The hand-charging worm of a breaker is put into its aluminium box from the front, and this part then closes the box and carries the worm's front journal.

The box's mouth has an M32 x 1.5 thread, 12 mm deep, with a flat face 39 mm across. Measured inward from that face, the worm's shoulder stands at 10.2 mm; it may float slightly but not come forward. The journal is 13.96 mm in diameter and runs on out through the part to the handle. A front cover stands 12 mm ahead of the face.

The journal presses sideways with up to 350 N, turning at hand speed in grease. The worm's main thrust goes to the other end. The part must come out again for service. Yearly need: 2,000.

A housing with a separate bush would be two parts in little room. At hand speed a solid bronze bearing can be both, so I turn it from cast CuSn12 bar.

The bore is 14 mm and the bearing 13 mm long, so 350 N gives 350 / (14 × 13) = 1.9 MPa, low for greased bronze. The threaded part reaches 10 mm into the box and leaves the worm's shoulder 0.2 mm of float.

A flange of 38 mm, 3 mm thick, seats on the box's face. It fixes the depth and closes the mouth over the grease. Behind it a relief of 29.7 mm diameter, two pitches long, lets the thread run out so that the flange seats fully.

The shaft passes through the middle, which leaves no room for a hexagon socket. Two 3 mm holes in the flange, 22 mm apart, take a pin spanner. The bore is reamed, and the thread and the flange's seat are cut, in one clamping on the lathe, which keeps them in line.

CAD program (CadQuery, mm):

```python
"""Worm bearing."""

import cadquery as cq

SIDES = (-1, 1)
WORM_JOURNAL = 14
WORM_THREAD = (32, 1.5)
WORM_BEARING = (38, 3, 10)
SPANNER_HOLES = (3, 11, 4)


def stepped(start, *steps, bore=0, edge=0.5):
    """Outline of a shaft from z = start through steps (diameter, to z), chamfered at both ends."""
    points, z = [], start
    for d, end in steps:
        points, z = points + [(d / 2, z), (d / 2, end)], end
    (first, _), (last, _) = points[0], points[-1]
    if edge:
        points = [(first - edge, start), (first, start + edge), *points[1:-1], (last, z - edge), (last - edge, z)]
    return [(bore / 2, start), *points, (bore / 2, z)]


(flange, t, length), (d, pitch), (hole, radius, depth) = WORM_BEARING, WORM_THREAD, SPANNER_HOLES

result = (
    cq.Workplane("XZ")
    .polyline(stepped(-t, (flange, 0), (d - 2.3, 2 * pitch), (d, length), bore=WORM_JOURNAL))
    .close()
    .revolve(360, (0, 0), (0, 1))
    .faces("<Z")
    .workplane(origin=(0, 0, -t))
    .pushPoints([(0, s * radius) for s in SIDES])
    .hole(hole, depth)
)
```
